- Ballast behind the rear wall of a robotic fish's hull, used to set weight and level in the tank by adding or taking away pieces.
- Datum: y from the fish's middle, z up from the tail's centreline, on the flat wall.
- Two M4 studs at y ±16, z −70. They stand out 29, of which the lock nut takes 5.
- Above: connector heads reach down to z −58.5.
- Below: the skin's inside is about 25 half wide at z −80 and 47 at z −61.
- About 150 g is expected, with reserve to 200 g, in steps of 40 g or finer.
- Permanently in fresh water, handled with wet fingers.
- Five per fish, 25 a year.

Steps of under 40 g call for thin, equal plates on the two studs. Stainless 316 is dense and stays clean in water. At 3 mm each plate weighs about 1,227 mm² · 3 · 0.008 g = 29 g, and the studs take eight, or 235 g.

The outline is a trapezium that fills the space between connectors and skin: 92 wide at z −61 (84 once its sharp corners are rounded), which clears the connector heads by 2.5, and 42 wide at z −80. Low down is also where ballast helps the fish to stay upright.

Two 4.5 holes slide over the studs. The plate is the same from both sides. Upside down, its wide edge would stick out into the skin, so a mistake shows at once. Laser-cut, with 2 mm corners, then tumbled so that it doesn't cut fingers or skin, and passivated.

The part in FreeCAD (millimetres):

```python
"""Aft trim weight, drawn flat: x and y here are the brief's y and z, and z is the distance aft from the face toward the wall."""

import FreeCAD as App
import Part
from FreeCAD import Vector

TRIM_T = 3
AFT_TRIM = [(-21, -80), (21, -80), (46, -61), (-46, -61)]
AFT_TRIM_SCREWS = [(side * 16, -70) for side in (1, -1)]
CLEAR = {3: 3.4, 4: 4.5, 5: 5.5, 6: 6.6}

outline = Part.makePolygon([Vector(x, y, 0) for x, y in [*AFT_TRIM, AFT_TRIM[0]]])
plate = Part.Face(outline).extrude(Vector(0, 0, TRIM_T))

corners = [e for e in plate.Edges if e.BoundBox.ZLength > TRIM_T / 2]
plate = plate.makeFillet(2, corners)

for y, z in AFT_TRIM_SCREWS:
    plate = plate.cut(Part.makeCylinder(CLEAR[4] / 2, TRIM_T + 2, Vector(y, z, -1)))

result = plate
Part.show(result)
```
